Two of these a column, 100 a year, are the fixed bearing faces of a piston that travels 305 mm at 25 mm/s inside a raw aluminium extrusion. Each sits on a flat of the piston, 36 mm wide and 50 mm high, with M4 threads 11 and 43 mm above the flat's lower edge; the extrusion's wall is parallel to that flat, 6.2 mm away and flat over a width of 29.9 mm, and sprung pads press from the opposite side with up to 240 N. The deck's worst side load adds 660 N, and one of the two also has to house a magnet of 4 x 8 x 3 mm, standing on the piston midway between the threads with its 8 mm along the stroke.

The gap is 6.2 mm and this side is the reference, so the pad fills it exactly; the sprung side takes up what the extrusion varies.

Acetal runs dry or greased on aluminium without scoring it. At 28 x 46 mm, less edges, slot and screw holes, about 920 mm² bear: (660 + 240) / 920 = 1.0 MPa, which is low for acetal at this speed.

The outer edges of the running face have a 1 mm chamfer, so they ride over grease and small burrs. The two M4 screws are countersunk with their heads 0.6 mm below the face, so the pad can wear by half a millimetre before steel touches the tube.

A slot of 4.4 x 12.5 mm goes right through the middle for the magnet. I cut it in every pad: one drawing then serves both places, and the bearing area still suffices. The pad is milled from a block.

CAD program (build123d, mm):

```python
"""Slide pad. The magnet lies in the slot of the front one."""

from build123d import *

SIDES = (1, -1)
CLEAR = {3: 3.4, 4: 4.5, 5: 5.5, 6: 6.6, 8: 9, 10: 11}
SUNK_HEAD = {3: 6.72, 4: 8.96, 5: 11.2, 6: 13.44}  # ISO 10642


def grid(xs, ys):
    return [(x, y) for x in xs for y in ys]


def both(*values):
    return [side * value for side in SIDES for value in values]


TUBE_ROOM = 62.4
PISTON = 50
PAD = (28, 46)
PAD_EDGE = 1
PAD_SCREWS = both(16)
PAD_SUNK = 0.6
PAD_T = (TUBE_ROOM - PISTON) / 2
MAGNET_SLOT = (4.4, 12.5)
WAYS = {"+x": (1, 0, 0), "-x": (-1, 0, 0), "+y": (0, 1, 0), "-y": (0, -1, 0), "+z": (0, 0, 1), "-z": (0, 0, -1)}
HANGING = (Align.CENTER, Align.CENTER, Align.MAX)
CUT = Mode.SUBTRACT


def seats(way, level, points=((0, 0),)):
    """Places on a face that looks along way; the points give the two other coordinates."""
    k = "xyz".index(way[1])
    return [Plane((*p[:k], level, *p[k:]), x_dir=(0, 1, 0) if k == 0 else (1, 0, 0), z_dir=WAYS[way]).location for p in points]


def block(xs, ys, zs, r=0, mode=Mode.ADD):
    """A box between limits, its upright edges rounded by r."""
    (x0, x1), (y0, y1), (z0, z1) = sorted(xs), sorted(ys), sorted(zs)
    with BuildSketch(Plane.XY.offset(z0)) as plan, Locations(((x0 + x1) / 2, (y0 + y1) / 2)):
        RectangleRounded(x1 - x0, y1 - y0, r) if r else Rectangle(x1 - x0, y1 - y0)
    extrude(plan.sketch, z1 - z0, mode=mode)


def span(size, middle=0):
    return middle - size / 2, middle + size / 2


def drill(places, d, depth):
    with Locations(*places):
        Cylinder(d / 2, depth, align=HANGING, mode=CUT)


def countersink(places, size, depth, sunk=0):
    drill(places, CLEAR[size], depth)
    r = SUNK_HEAD[size] / 2 + sunk
    with Locations(*places):
        Cone(0, r, r, align=HANGING, mode=CUT)


def window(places, size, r, depth):
    with BuildSketch(*[Plane(place) for place in places]) as sketch:
        SlotOverall(*size) if r == size[1] / 2 else RectangleRounded(*size, r)
    extrude(sketch.sketch, -depth, mode=CUT)


def pad_blank(t):
    with BuildPart() as pad:
        block(span(PAD[0]), span(PAD[1]), (0, t), 3)
        chamfer(pad.faces().sort_by(Axis.Z)[-1].edges(), PAD_EDGE)
    return pad.part


with BuildPart() as pad:
    add(pad_blank(PAD_T))
    countersink(seats("+z", PAD_T, grid([0], PAD_SCREWS)), 4, PAD_T, PAD_SUNK)
    window(seats("+z", PAD_T), MAGNET_SLOT, 2, PAD_T)

result = pad.part
```
